We need one shelf to carry the main circuit board of a contest robot, above its battery. Positions are (right of the centreline, back from the shelf's front edge) in mm.

- The front edge butts against two legs. Below it runs a bearer 10 mm wide and 148 mm long, with screw pilots at 0 and ±42, 5 back.
- Six M3 spacers carry the board: (-55, 44), (-55, 18), (17, 52), (17, 18), (70, 54), (70, 18).
- A post with an M3 thread supports the rear from below at (18, 68).
- A switch panel is glued to the left edge, at -74, from 30 to 90 back. Its two 10 mm blocks stand on the shelf at (-69, 35) and (-69, 85), held by 2.2 mm screws from below.

A thumb on the rearmost plug presses with 30 N at (68, 76). Keep within 80 mm of the centreline and 95 mm back.

It is a flat plate with holes, so I rout it from 4 mm MDF, 148 x 90 mm. The left edge is set by the panel, and the right one leaves 4 mm beyond the outer spacers' centres. The rear edge ends flush with the panel and its block.

Held at the front alone, the plate would see 30 × 66 = 1,980 N mm at the bearer's rear edge, about 5 MPa over its full width. MDF bears that, but the edge would sag about 1.5 mm and pry at the bearer. The rear post takes away most of both, so it gets a 3.4 mm hole like the six spacers.

The panel blocks' screws pass through 2.8 mm holes. The three bearer screws enter from above in 2.8 mm holes countersunk to 5.1 mm, so their heads lie flush.

The part in FreeCAD (millimetres):

```python
"""Shelf. X runs right from the centreline and Y forward, with the front edge at Y = 89; Z = 0 is the underside."""

import FreeCAD as App
import Part
from FreeCAD import Vector

BATTEN, STRIP = 13, 10  # planed pine
THICK = 4
M3_CLEAR = 3.4
WOOD_CLEAR = 2.8
WOOD_SINK = 5.1
LEG_Y = 95.5
SHELF_TOP = 77
BEARER_Y = LEG_Y - (BATTEN + STRIP) / 2
SHELF_L, SHELF_REAR, SHELF_FRONT = 148, -1, LEG_Y - BATTEN / 2
SHELF_SCREW_XS = (-42, 0, 42)
SHELF_POST = (18, 21)  # carries the shelf's rear edge when a plug is pushed in
PANEL_L = 60
PANEL_X = -SHELF_L / 2
PANEL_Y = SHELF_REAR + PANEL_L / 2
BLOCKS = [(PANEL_X + STRIP / 2, PANEL_Y + s * (PANEL_L - STRIP) / 2) for s in (-1, 1)]
BOARD_SPACER = 30
MAIN_AT = Vector(2, 40, SHELF_TOP + BOARD_SPACER)
MAIN_HOLES = ((-57, 5), (-57, 31), (15, -3), (15, 31), (68, -5), (68, 31))
SHELF_SCREWS = [(x, BEARER_Y) for x in SHELF_SCREW_XS]
BOARD_POSTS = [(MAIN_AT.x + u, MAIN_AT.y + v) for u, v in MAIN_HOLES]

part = Part.makeBox(SHELF_L, SHELF_FRONT - SHELF_REAR, THICK, Vector(-SHELF_L / 2, SHELF_REAR, 0))
for x, y in BOARD_POSTS + [SHELF_POST]:
    part = part.cut(Part.makeCylinder(M3_CLEAR / 2, THICK + 2, Vector(x, y, -1)))
for x, y in BLOCKS + SHELF_SCREWS:
    part = part.cut(Part.makeCylinder(WOOD_CLEAR / 2, THICK + 2, Vector(x, y, -1)))
sink_depth = (WOOD_SINK - WOOD_CLEAR) / 2  # 90 degree countersink
for x, y in SHELF_SCREWS:
    part = part.cut(Part.makeCone(WOOD_CLEAR / 2, WOOD_SINK / 2, sink_depth, Vector(x, y, THICK - sink_depth)))

result = part
Part.show(result)
```
